Each end of a motor's stator core needs insulating before it is wound: 40,000 ends a year, one design for both. Datum is the core's end face and axis.

- Core: twelve teeth 10.5 mm wide, the first at 0°, yoke from 53 mm along each tooth. Shoes reach 8.6 mm either side at 37.6 mm and slope back to the tooth's flanks at 39.5 mm. Three slots at radius 56.3 mm (0°, 150°, 210°), 3 mm wide and 3.5 mm long along the radius.
- Slot papers stand 4 mm out of the core.
- Coils: 124 turns of 0.6 mm wire a tooth, on a 540 V supply. Copper to core: 4 mm over surfaces, 3 mm through air.
- At the rear, a circuit board lies 12 mm from the core. It takes twelve 1 mm pins at radius 54.8 mm, one behind each tooth, and has a 1.5 mm locating hole at (53.85, -8).
- Housing opening: 117 mm. Rotor: 73 mm.

Wire tension and 540 V ask for a stiff insulating plastic: PBT with 30% glass, in a V0 grade. A single moulded ring replaces twelve loose bobbins and keeps all the pins in step with the board.

Every tooth gets a saddle 5 mm high: the paper's 4 mm plus a 1 mm radius for the wire to turn on. An inner cheek of 9.5 mm and an outer one of 12 mm hold the coil, and the board rests on the outer one. Saddles are cored from below to keep walls near 1.5 mm.

Three pegs of 3.04 mm press between the flanks of the core's slots, so the ring stays central however it shrinks. Their uneven angles allow one position only. Behind each tooth a post with a hole 4 mm deep grips the pin, and a notch in the cheek leads the coil's end to it. A small peg enters the board's locating hole. The flange is 116 mm, 0.5 mm clear of the housing all round.

The part in FreeCAD (millimetres):

```python
"""Tooth insulator. One ring with a saddle and two cheeks for every tooth; z = 0 lies on the end of the core, and the slot papers pass through it."""

import math
import FreeCAD as App
import Part
from FreeCAD import Vector

DRAFT = 1
CORE_DRAFT = 3
LEAD_IN = 0.5
TEETH = 12
TOOTH_W = 10.5
YOKE_X = 53  # along a tooth
TIP_ROOT_X = 39.5
TIP = (37.6, 8.6)
PAPER_OUT = 4  # the slot paper stands out of each end of the core
INSULATOR_WALL = 1.5
INSULATOR_PLAY = 0.1  # it stands back from the slot's edge
INSULATOR_DRAFT = 0.5
INSULATOR_BLEND = INSULATOR_WALL / 2  # in its inside corners
INNER_CHEEK_X = 38.9  # its back, along a tooth
INSULATOR_D = 116
TURN_R = 1  # of the wire round the saddle
SADDLE_H = PAPER_OUT + TURN_R
CHEEK_H = (9.5, 12)  # inner and outer
PEG = (3, 3)  # size and length
PEG_FIT = 0.04
PEG_R = 56.3
PEG_ANGLES = (0, 150, 210)  # uneven: the insulator fits one way
COIL_PIN = (1, 9.6)  # size and length
COIL_PIN_FIT = 0.01  # its barbs hold it, and are left off
COIL_PIN_R = 54.8
COIL_POST = (3.2, 9, 4)  # size, height, and depth of the pin's hole
COIL_NOTCH = 6.5  # in the outer cheek, over each post
BOARD_KEY = (1.2, 3.2)  # a peg on the outer cheek clocks the winding board: size and height
BOARD_KEY_POINT = (YOKE_X + INSULATOR_PLAY + INSULATOR_WALL / 2, -8)
HOLLOW_R = 0.01  # at the foot of a drafted hollow corner, which widens upwards


def polar(radius, angle):
    return (radius * math.cos(math.radians(angle)), radius * math.sin(math.radians(angle)))


def circle_of(radius, count, start):
    return [polar(radius, start + k * 360 / count) for k in range(count)]


def slope(height, angle=CORE_DRAFT):
    return height * math.tan(math.radians(angle))


PEG_POINTS = [polar(PEG_R, angle) for angle in PEG_ANGLES]
COIL_PIN_POINTS = circle_of(COIL_PIN_R, TEETH, 0)


def rounded(points, radius):
    """The corners of a counterclockwise polygon: centre, radius (negative in a hollow), and the outward directions at both ends."""
    corners = []
    for k, (x, y) in enumerate(points):
        x0, y0 = points[k - 1]
        x1, y1 = points[(k + 1) % len(points)]
        start = math.degrees(math.atan2(y - y0, x - x0)) - 90
        turn = (math.degrees(math.atan2(y1 - y, x1 - x)) - 90 - start + 180) % 360 - 180
        r = radius if turn > 0 else -HOLLOW_R
        dx, dy = polar(r / math.cos(math.radians(turn / 2)), start + turn / 2)
        corners.append((x - dx, y - dy, r, start, start + turn))
    return corners


def outline(corners, inset, z):
    """The closed wire round some corners, moved inwards."""
    runs = []
    for x, y, r, start, end in corners:
        centre, middle = Vector(x, y, z), (start + end) / 2
        if r:
            runs.append([centre + Vector(*polar(r - inset, a)) for a in (start, middle, end)])
        else:
            reach = inset / math.cos(math.radians((end - start) / 2))
            runs.append([centre + Vector(*polar(-reach, middle))])
    edges = []
    for k, run in enumerate(runs):
        if len(run) == 3:
            edges.append(Part.Arc(*run).toShape())
        following = runs[(k + 1) % len(runs)][0]
        if (following - run[-1]).Length > 1e-6:
            edges.append(Part.LineSegment(run[-1], following).toShape())
    return Part.Wire(edges)


def drafted(corners, z, height, draft):
    """A solid that narrows from z on; a negative height goes down."""
    return Part.makeLoft([outline(corners, 0, z), outline(corners, slope(abs(height), draft), z + height)], True, True)


def edges_at(shape, z):
    return [e for e in shape.Edges if all(abs(v.Z - z) < 0.001 for v in e.Vertexes)]


def round_axis(shape):
    return [shape.rotated(Vector(0, 0, 0), Vector(0, 0, 1), k * 360 / TEETH) for k in range(TEETH)]


wall, blend, side, back, root = INSULATOR_WALL, INSULATOR_BLEND, TOOTH_W / 2 - INSULATOR_PLAY, YOKE_X + INSULATOR_PLAY, INNER_CHEEK_X
post, post_h, hole = COIL_POST
shoe = (TIP[0] - INSULATOR_PLAY, TIP[1] - INSULATOR_PLAY)
heel = side + (shoe[1] - side) * (TIP_ROOT_X - INSULATOR_PLAY - root) / (TIP_ROOT_X - TIP[0])

# saddle, over which the wire turns
top = side - slope(SADDLE_H, DRAFT)
section = [(-side, 0), (side, 0), (top, SADDLE_H), (-top, SADDLE_H), (-side, 0)]
saddle = Part.Face(Part.makePolygon([Vector(root - 1, y, z) for y, z in section])).extrude(Vector(back - root + 2, 0, 0))
saddle = saddle.makeFillet(TURN_R, [e for e in edges_at(saddle, SADDLE_H) if abs(e.CenterOfMass.y) > 1])

# inner cheek, on the tooth's shoe
half = [(root - wall, heel - 0.4), (TIP[0] - wall + 0.2, TIP[1] - 0.8), shoe, (root, heel)]
inner_cheek = drafted(rounded(half[::-1] + [(x, -y) for x, y in half], 0), 0, CHEEK_H[0], INSULATOR_DRAFT)
tooth = saddle.fuse(inner_cheek).removeSplitter()
tooth = tooth.makeFillet(blend, [
    e for e in tooth.Edges
    if e.CenterOfMass.z > 0.1 and all(abs(v.X - root) < 0.1 and abs(v.Y) < side + 0.1 for v in e.Vertexes)
])

# the saddle is cored from below
x0, x1, y1 = root + 0.2, back - 0.2, side - wall
core = drafted(rounded([(x0, -y1), (x1, -y1), (x1, y1), (x0, y1)], 1), 0, SADDLE_H - wall, DRAFT)
core = core.makeFillet(blend, edges_at(core, SADDLE_H - wall))

# notch: leads a coil's end to its pin
low = COIL_NOTCH / 2
high = low + slope(CHEEK_H[1] - post_h)
section = [(-low, post_h), (low, post_h), (high, CHEEK_H[1]), (-high, CHEEK_H[1]), (-low, post_h)]
notch = Part.Face(Part.makePolygon([Vector(COIL_PIN_R - post, y, z) for y, z in section])).extrude(Vector(2 * post, 0, 0))
notch = notch.makeFillet(blend, [e for e in edges_at(notch, post_h) if abs(e.CenterOfMass.y) > 1])

# outer cheek, with the posts for the pins
to_corner = 1 / math.cos(math.pi / TEETH)
lean = math.degrees(math.acos((back + wall + blend - COIL_PIN_R) / (post / 2 + blend)))
cheek = []
for k, corner in enumerate(rounded(circle_of((back + wall) * to_corner, TEETH, 180 / TEETH), blend)):
    angle = k * 360 / TEETH
    x, y = COIL_PIN_POINTS[k]
    ax, ay = polar(post / 2 + blend, angle - lean)
    bx, by = polar(post / 2 + blend, angle + lean)
    cheek += [
        (x + ax, y + ay, -blend, angle, angle - lean),
        (x, y, post / 2, angle - lean, angle + lean),
        (x + bx, y + by, -blend, angle + lean, angle),
        corner,
    ]
insulator = drafted(cheek, 0, CHEEK_H[1], INSULATOR_DRAFT)

# flange on the yoke
flange = Part.makeCone(INSULATOR_D / 2, INSULATOR_D / 2 - slope(wall, DRAFT), wall)
insulator = insulator.fuse(flange).removeSplitter()
insulator = insulator.makeFillet(blend, [e for e in edges_at(insulator, wall) if e.Length < INSULATOR_D])

room = rounded(circle_of((back + slope(CHEEK_H[1], INSULATOR_DRAFT)) * to_corner, TEETH, 180 / TEETH), blend)
insulator = insulator.cut(drafted(room, CHEEK_H[1], -CHEEK_H[1], INSULATOR_DRAFT))

# the saddles meet the outer cheek
insulator = insulator.fuse(round_axis(tooth)).removeSplitter()
insulator = insulator.makeFillet(blend, [
    e for e in insulator.Edges
    if 0.1 < e.CenterOfMass.z < SADDLE_H + 0.1
    and all(back - 0.1 < math.hypot(v.X, v.Y) < back + 0.5 for v in e.Vertexes)
])

insulator = insulator.cut(round_axis(core))
insulator = insulator.cut(round_axis(notch))
insulator = insulator.cut([
    Part.makeCylinder((COIL_PIN[0] - COIL_PIN_FIT) / 2, hole, Vector(x, y, post_h - hole)) for x, y in COIL_PIN_POINTS
])

# key for the winding board
key = Part.makeCone(BOARD_KEY[0] / 2, BOARD_KEY[0] / 2 - slope(BOARD_KEY[1], DRAFT), BOARD_KEY[1], Vector(*BOARD_KEY_POINT, CHEEK_H[1]))

pegs = []
for x, y in PEG_POINTS:
    peg = Part.makeCylinder((PEG[0] + PEG_FIT) / 2, PEG[1], Vector(x, y, -PEG[1]))
    pegs.append(peg.makeChamfer(LEAD_IN, edges_at(peg, -PEG[1])))

result = insulator.fuse([key] + pegs).removeSplitter()
Part.show(result)
```
